Each front wheel of a block-built car steers on a knuckle. This part holds the knuckle to the frame and forms its upright pivot.

Datum is the pivot axis at axle height. The acetal knuckle is 10 mm high, with a 4.2 mm bore, 2.1 mm deep, in its top and bottom. A groove 4.4 mm wide leads from its back face into each bore, 1.9 mm deep at the face and 1.3 mm at the bore. It turns 30° with its arm toward the frame and 33° away. Its inner front corner lies 8.5 mm ahead of the axis and 7.5 mm inboard. From there the arm runs forward, 4 mm high, with its inner edge 7 mm inboard. Pupils must be able to push it in from the front without tools.

The frame block's end face stands 15 mm inboard. A groove runs fore and aft across it: 4.1 mm round core centred 2.3 mm deep, 3 mm mouth. Two strips cross this groove and leave 9.6 mm free in the middle.

At worst the whole loaded car, 8 N, stands on the wheel, 24.5 mm outboard of the axis. Other blocks should be able to attach on top. Yearly need: 10,000.

A fork with two short pins lets the knuckle snap in, where a through pin would be one more loose piece to lose. The plates are 2.3 mm thick and 10.4 mm apart, which leaves the knuckle 0.4 mm of play. The pins are 4 mm across and 2.1 mm long. With 8 N on the wheel they take 8 × 24.5 / 8.1 = 24 N each, about 2 MPa of shear.

The web behind must be stiff, or the fork spreads and lets go. The knuckle's corner swings to 10.8 mm inboard of the axis, so there is room for 3.5 mm of web in the middle, thinning to 2 mm at the edges. There the arm swings to 12.4 mm, and the web's face lies at 13 mm. I estimate that about 80 N on the wheel would prise it open, to be tested.

The tongue toward the frame is 9.4 mm long. It sits between the two strips with 0.2 mm of play, so it cannot slide out. A standard stud stands on top, and a 15 mm block centred on it reaches 7.5 mm inboard of the axis. The rib beside it therefore begins at 7.6 mm: a block with its groove fore and aft passes with 0.1 mm to spare, and one slid on from outboard stops within 0.1 mm of centre. A rib that began at 7 mm would keep the first off and stop the second 0.5 mm short. PA6 is tough enough to spring open and runs well on acetal; two slides in the mould form fork and stud.

CAD program (CadQuery, mm):

```python
"""Steering claw. The fork round the kingpin axis z, with its web toward -y. Its tongue fills the block's end groove between the two strips that cross it."""

import math

import cadquery as cq

GRID = 15
HALF = GRID / 2
GROOVE_D = 4.1  # takes the system's 4 mm axles; grooves are parallel, so that studs grip all along
GROOVE_SINK = 2.3
GRIP = 0.08  # interference of studs; groove cores and stud cavities are fitted to 0.03 on the first shots
STUD_D = GROOVE_D + GRIP
STUD_NECK = 2.9
STUD_H = 2.7
GRIP_L, RAIL_PLAY = 7, 0.04  # a tongue grips over this length in all, so that a thumb slides it home; the rest of it only guides
BLEND = 0.4  # rounded edges of the top and bottom
PLAY = 0.2
CLAW_T, CLAW_WEB = 2.3, 2
CLAW_BACKBONE, BACKBONE_W = 3.5, 7  # the web is thicker in its middle
KINGPIN_D = 4
KINGPIN_L = 2.1


def rail(length):
    """A tongue along x on z = 0, with a lead-in at each end and a gripping pad in the middle of each step of the grid."""
    r, end, pads = (GROOVE_D - RAIL_PLAY) / 2, length / 2, round(length / GRID)
    half = GRIP_L / pads / 2
    pad = ((-half - 0.3, r), (-half, STUD_D / 2), (half, STUD_D / 2), (half + 0.3, r))
    swells = [(along + (k - (pads - 1) / 2) * GRID, radius) for k in range(pads) for along, radius in pad]
    neck = (
        cq.Workplane("XY")
        .rect(length, STUD_NECK)
        .extrude(GROOVE_SINK)
        .edges("|Z")
        .chamfer(0.3)
    )
    head = (
        cq.Workplane("XZ", origin=(0, 0, GROOVE_SINK))
        .polyline([(-end, 0), (-end, r - 0.35), (0.8 - end, r), *swells, (end - 0.8, r), (end, r - 0.35), (end, 0)])
        .close()
        .revolve(360, (0, 0), (1, 0))
    )
    below = cq.Workplane("XY").box(2 * length, GRID, STUD_H, centered=(True, True, False))
    return neck.union(head.intersect(below))


def stud():
    """The square stud, which slides into a groove either way."""
    r, neck = STUD_D / 2, STUD_NECK / 2
    shoulder = GROOVE_SINK - math.sqrt(r**2 - neck**2)
    angle = math.asin((STUD_H - GROOVE_SINK) / r)
    top = r * math.cos(angle) - 0.3
    angle -= 0.3 / r  # lower end of the chamfer
    x, y = r * math.cos(angle), GROOVE_SINK + r * math.sin(angle)

    def bar(plane):
        return (
            cq.Workplane(plane)
            .moveTo(-neck, 0)
            .lineTo(neck, 0)
            .lineTo(neck, shoulder)
            .threePointArc((r, GROOVE_SINK), (x, y))
            .lineTo(top, STUD_H)
            .lineTo(-top, STUD_H)
            .lineTo(-x, y)
            .threePointArc((-r, GROOVE_SINK), (-neck, shoulder))
            .close()
            .extrude(HALF, both=True)
        )

    return bar("YZ").intersect(bar("XZ"))


inside, web, backbone = HALF - CLAW_T, CLAW_WEB - GRID, CLAW_BACKBONE - GRID

claw = (
    cq.Workplane("XY")
    .moveTo(-HALF, -GRID)
    .lineTo(HALF, -GRID)
    .lineTo(HALF, 0)
    .threePointArc((0, HALF), (-HALF, 0))
    .close()
    .extrude(HALF, both=True)
    .faces("|Z")
    .edges()
    .fillet(BLEND)
)
gap = (
    cq.Workplane("XY")
    .polyline([(-HALF, web), (-BACKBONE_W / 2, backbone), (BACKBONE_W / 2, backbone), (HALF, web), (HALF, GRID), (-HALF, GRID)])
    .close()
    .extrude(inside, both=True)
)
kingpin = (
    cq.Workplane("XY", origin=(0, 0, inside - KINGPIN_L))
    .circle(KINGPIN_D / 2)
    .extrude(KINGPIN_L)
    .faces("<Z")
    .edges()
    .chamfer(0.2)
)
claw = claw.cut(gap).union(kingpin).union(kingpin.mirror("XY"))

# the rib stands just clear of a block centred on the stud
rib = cq.Workplane("XY", origin=(0, -HALF - (1 + PLAY) / 2, HALF)).box(12, 1, 1, centered=(True, True, False))
tongue = rail(GRID - 2 * STUD_H - PLAY).rotate((0, 0, 0), (1, 0, 0), 90).translate((0, -GRID, 0))
claw = claw.union(rib).union(stud().translate((0, 0, HALF))).union(tongue)

result = claw
```
